- Leads a round 4 mm cable out of a small sensor case and keeps it from kinking at the wall.
- The wall is 1.5 mm thick, with a 5.8 mm hole. Datum: the wall's outer face.
- It is pushed in from outside and must stay put while liquid resin is poured into the case behind it, without letting the resin out.
- Inside, there is room for 3.6 mm from the cable's axis and 3 mm of depth.
- Outside, the barrel that carries the case lies 9 mm from the axis.
- Cable moved by hand during setting; oil and coolant.
- 6,000 a year.

Resin finds any gap, so the grommet is tight on both of its joints. Its bore is 3.8 mm on the 4 mm cable, and its neck is 6 mm in the 5.8 mm hole. A soft elastomer takes up both squeezes without tools.

Behind the wall a barb, 6.8 mm across and 1 mm long, holds it. The barb's back is conical to ease it through the hole, while its front is square and resists being pulled out.

Outside, a sleeve 6.5 mm long tapers from 7.6 to 6.2 mm. It is stiffest at the wall and softer toward its end, which spreads the cable's bend. The wide end also covers the edge of the hole.

The barb would catch in a mould that opens lengthwise, so the mould parts along the axis, and a pin forms the bore.

CAD program (FreeCAD, mm):

```python
"""Grommet. Strain relief; z = 0 lies on the case's end wall."""

import FreeCAD as App
import Part
from FreeCAD import Vector

EDGE = 0.5  # edge break and lead-in
FINE_EDGE = 0.3
CASE_WALL = 1.1
LEDGE = 0.4
GROMMET_L = 6.5
GROMMET_D = 7.6
GROMMET_TIP_D = 6.2
GROMMET_NECK_D, GROMMET_FLANGE_D, GROMMET_FLANGE_T = 5.8, 6.8, 1
GROMMET_NECK_L, GROMMET_SQUEEZE = CASE_WALL + LEDGE, 0.2  # on the lead, and again in the wall
LEAD_CABLE_D = 4


def half_section(*points):
    """The (radius, z) outline of a turned shape."""
    corners = [Vector(r, 0, z) for r, z in points]
    return Part.Face(Part.makePolygon(corners + corners[:1]))


bore, neck, flange = (LEAD_CABLE_D - GROMMET_SQUEEZE) / 2, (GROMMET_NECK_D + GROMMET_SQUEEZE) / 2, GROMMET_FLANGE_D / 2
back = -GROMMET_NECK_L - GROMMET_FLANGE_T
section = half_section((bore, back), (neck - FINE_EDGE, back), (flange, -GROMMET_NECK_L - FINE_EDGE), (flange, -GROMMET_NECK_L), (neck, -GROMMET_NECK_L), (neck, 0), (GROMMET_D / 2, 0),
                       (GROMMET_TIP_D / 2, GROMMET_L), (bore, GROMMET_L))
grommet = section.revolve(Vector(0, 0, 0), Vector(0, 0, 1), 360)
tip_edges = [e for e in grommet.Edges if e.CenterOfMass.z > GROMMET_L - 0.01 and e.Curve.Radius > bore + 0.01]
grommet = grommet.makeFillet(EDGE, tip_edges)

result = grommet
Part.show(result)
```
